End segment of a robot finger, the part that touches and pinches. The index, middle and ring fingers use it, so 300 are needed a year. Datum: its hinge; z toward the tip, y toward the back.

- Turns 0 to 47° on the previous segment's tongue, which is 6.8 mm wide with a straight back at y 6.5. The hinge is a 2.5 x 12 mm shoulder screw with a 4 mm head and an M2 nut 4 mm across flats.
- A coupler 1.9 mm thick bends it through a 2 x 12 mm pin at (y, z) = (-6.7, 2.2).
- A spring leg 9.5 mm long and 0.6 mm thick pushes it open from inside.
- A rubber pad forms the gripping side. Its seat starts at (-5.4, 6.4) and falls 10° toward the back. Two studs, 2.4 x 1.4 mm, sit 4.5 mm along it and 6.8 mm apart.
- Reach from the hinge: 22.5 mm.
- Load: up to 16 N on the pad, 16 mm from the hinge, at motor stall with the finger closed.

The load is small: 16 N x 16 mm over the coupler's 7 mm lever in the closed finger is about 37 N on its pin. Shape matters more, so PETG printed back up will do, with the layers running along the tip and the holes reamed.

The skin narrows from 17 mm at the hinge and closes in a dome over its last 11 mm, which gives a rounded end for pinching. The gripping side is cut away along the sloping seat, and the pad completes the form.

A 7.4 mm fork straddles the tongue with 0.3 mm a side. The hood runs on behind the hinge to cover it, and there its inside opens by 2° to clear the tongue's straight back. A 4 mm wide groove holds the spring's leg. The coupler's pin stops on a floor with a punch hole behind it.

The part in FreeCAD (millimetres):

```python
"""Fingertip."""

import math
import FreeCAD as App
import Part
from FreeCAD import Vector

PIVOT_D = 2.5
PIVOT_GRIP = 0.03
CHEEK_BORE = PIVOT_D - PIVOT_GRIP
PIVOT_SHOULDER = 12
PIVOT_SEAT = 6.3
HEAD_ROOM = 4.6
NUT_ROOM = 4.1
PIN_D = 2
SHORT_PIN = 6
LONG_PIN = 12
PIN_FLOORS, KNOCK_OUT = {SHORT_PIN: 2.6, LONG_PIN: 5.8}, 1.2  # how far past the centre plane; the punch hole in the floor
FORK = 7.4
LEAD_IN = 0.3
MIDDLE_W = 17
LONG = (26.5, 22.5)
END_KNUCKLE = (6.5, 14.4, 4)
RUN_GAP = 0.3
TIP_START = [(12, -0.7), (0.8, -3.1, 3), (-2.3, -2.3, 2), (-8.2, 0, 2.5), (-11, 5)]
TIP_HOOD_FLARE = 2  # degrees: behind the pivot, the tip's hood opens so far and clears the tongue's straight back
TIP_PAD_START, TIP_PAD_FALL = (-5.4, 6.4), 10
STUD_D = 2.4
STUD_H = 1.4
STUD_PLAY = 0.5
TIP_STUDS = (4.5, 3.4)
TIP_LEVER = (7, 72)
SPRING_LEGS = (8, 9.5)
SPRING_ROOM = 4
SPRING_SEAT = 1.9

X, Y, Z = Vector(1, 0, 0), Vector(0, 1, 0), Vector(0, 0, 1)
TOP, SIDE = (X, Y), (Y, Z)


def polar(radius, angle):
    return -radius * math.sin(math.radians(angle)), radius * math.cos(math.radians(angle))


def outline(points, plane=TOP):
    """A face through corners; a third number rounds the corner."""
    corners = [plane[0] * p[0] + plane[1] * p[1] for p in points]
    marks = []
    for i, p in enumerate(corners):
        r = points[i][2] if len(points[i]) > 2 else 0
        if not r:
            marks.append((p,))
            continue
        u = (corners[i - 1] - p).normalize()
        v = (corners[(i + 1) % len(corners)] - p).normalize()
        half = u.getAngle(v) / 2
        middle = (u + v).normalize()
        marks.append((p + u * (r / math.tan(half)), p + middle * (r / math.sin(half) - r), p + v * (r / math.tan(half))))
    edges = []
    for mark, following in zip(marks, marks[1:] + marks[:1]):
        if len(mark) == 3:
            edges.append(Part.Arc(*mark).toShape())
        edges.append(Part.LineSegment(mark[-1], following[0]).toShape())
    return Part.Face(Part.Wire(edges))


def block(x0, x1, y0, y1, z0, z1):
    return Part.makeBox(x1 - x0, y1 - y0, z1 - z0, Vector(x0, y0, z0))


def rod(d, start, way, length):
    return Part.makeCylinder(d / 2, length, start, way)


def hole(d, mouth, way, depth, lead=LEAD_IN):
    """A hole with a lead-in at its mouth."""
    cone = Part.makeCone(d / 2 + lead, d / 2, lead, mouth, way)
    return cone.fuse(rod(d, mouth + way * lead, way, depth - lead))


def across(d, at, x0, x1):
    return rod(d, Vector(x0, *at), X, x1 - x0)


def dome(size):
    """A knuckle: a wheel about the hinge, with round shoulders."""
    radius, half, corner = size[0], size[1] / 2, size[2]
    section = outline([(-half, 0), (half, 0), (half, radius, corner), (-half, radius, corner)])
    return section.revolve(Vector(0, 0, 0), X, 360)


def blend(rows, z):
    """The row at z, on a smooth curve through the given rows that never overshoots them."""
    k = max(i for i in range(len(rows) - 1) if i == 0 or rows[i][0] <= z)
    rate = lambda i, n: (rows[i + 1][n] - rows[i][n]) / (rows[i + 1][0] - rows[i][0])
    h = rows[k + 1][0] - rows[k][0]
    t, out = (z - rows[k][0]) / h, []
    for n in range(1, len(rows[0])):
        p, q = (2 * a * b / (a + b) if a * b > 0 else 0 for a, b in ((rate(max(i - 1, 0), n), rate(min(i, len(rows) - 2), n)) for i in (k, k + 1)))
        out.append((1 + 2 * t) * (1 - t) ** 2 * rows[k][n] + t * (1 - t) ** 2 * h * p + t * t * (3 - 2 * t) * rows[k + 1][n] + t * t * (t - 1) * h * q)
    return out


def ring(points):
    curve = Part.BSplineCurve()
    curve.interpolate(Points=points, PeriodicFlag=True, Parameters=[float(k) for k in range(len(points) + 1)])
    return Part.Wire([curve.toShape()])


def tip_skin(rows, depth, full=3.2):
    """A fingertip through rows (z, half width, palm, back), closed by a dome over its last depth."""
    start, end, wires = rows[0][0], rows[-1][0], []
    levels = [(start + (end - depth - start) * k / 6, 1) for k in range(6)]
    levels += [(end - depth * (1 - math.sin(a)), math.cos(a)) for a in (math.radians(84 * k / 9) for k in range(10))]
    for z, f in levels:
        half, palm, back = blend(rows, z)
        n = 2 + (full - 2) * f
        units = [(math.sin(a), -math.cos(a)) for a in (2 * math.pi * k / 32 for k in range(32))]
        reach = [f / (abs(s) ** n + abs(c) ** n) ** (1 / n) for s, c in units]
        wires.append(ring([Vector(half * s * r, (palm + back) / 2 + (back - palm) / 2 * c * r, z) for (s, c), r in zip(units, reach)]))
    return Part.makeLoft(wires, True, False, False, 8)


def pad_plane(start, fall=0):
    """A pad's seat: Z out of the palm side, Y along the segment."""
    return App.Placement(Vector(0, *start), App.Rotation(X, 90 - fall))


def studs(y, x, grow=0):
    return [rod(STUD_D + grow, Vector(side * x, y, 0), Vector(0, 0, -1), STUD_H + grow) for side in (-1, 1)]


def nut_pocket(floor):
    corners = [Vector(floor, *polar(NUT_ROOM / math.sqrt(3), a)) for a in range(0, 360, 60)]
    face = Part.Face(Part.makePolygon(corners + corners[:1]))
    return face.extrude(Vector(math.copysign(6, floor), 0, 0))


def pivot_holes(head=-1):
    """One bore through both cheeks, between the head's counterbore and the nut's pocket."""
    mouth = Vector(head * PIVOT_SEAT, 0, 0)
    return [rod(HEAD_ROOM, mouth, X * head, 6), hole(CHEEK_BORE, mouth, X * -head, PIVOT_SHOULDER), nut_pocket(head * (PIVOT_SEAT - PIVOT_SHOULDER))]


def pin_hole(at, width, side=-1):
    """Lead-in, bore and floor for a long pin that enters a piece of that width from one side."""
    start, lead = width / 2 + 0.1, LEAD_IN + 0.1
    mouth, inward = Vector(side * start, *at), X * -side
    return [
        hole(PIN_D, mouth, inward, start + PIN_FLOORS[LONG_PIN], lead),
        rod(PIN_D + 2 * lead, mouth, X * side, 2),
        rod(KNOCK_OUT, mouth, inward, width + 1),
    ]


def finger_tip_skin(length):
    return tip_skin([(-4, 8.5, -9.6, 8), (4, 8.4, -9.8, 7.6), (length, 6.8, -8, 4.2)], 0.5 * length, 3)


def pad_room():
    return block(-12, 12, 0, 40, 0, 12)


TIP_PAD_SEAT = pad_plane(TIP_PAD_START, TIP_PAD_FALL).toMatrix()
size = LONG

part = finger_tip_skin(size[1])
start = outline([*TIP_START, (-11, 40), (12, 40)], SIDE).translated(Vector(-MIDDLE_W, 0, 0))
part = part.common(start.extrude(Vector(2 * MIDDLE_W, 0, 0)))
part = part.cut(pad_room().transformed(TIP_PAD_SEAT))
part = part.fuse(dome(END_KNUCKLE)).removeSplitter()
part = part.cut([across(2 * (END_KNUCKLE[0] + RUN_GAP), (0, 0), -FORK / 2, FORK / 2), block(-FORK / 2, FORK / 2, -12, 0, -7, 5.1)]).removeSplitter()
part = part.cut(block(-FORK / 2, FORK / 2, 0, END_KNUCKLE[0] + RUN_GAP, -7, 0).rotated(Vector(0, 0, 0), X, TIP_HOOD_FLARE))  # over the tongue's root
part = part.cut(block(-SPRING_ROOM / 2, SPRING_ROOM / 2, -0.5, SPRING_SEAT, 0, SPRING_LEGS[1] + 1.5))  # seat of the spring's leg
part = part.cut([*pivot_holes(), *pin_hole(polar(*TIP_LEVER), END_KNUCKLE[1] - 1)])
part = part.cut([s.transformed(TIP_PAD_SEAT) for s in studs(*TIP_STUDS, STUD_PLAY)])

result = part.removeSplitter()
Part.show(result)
```
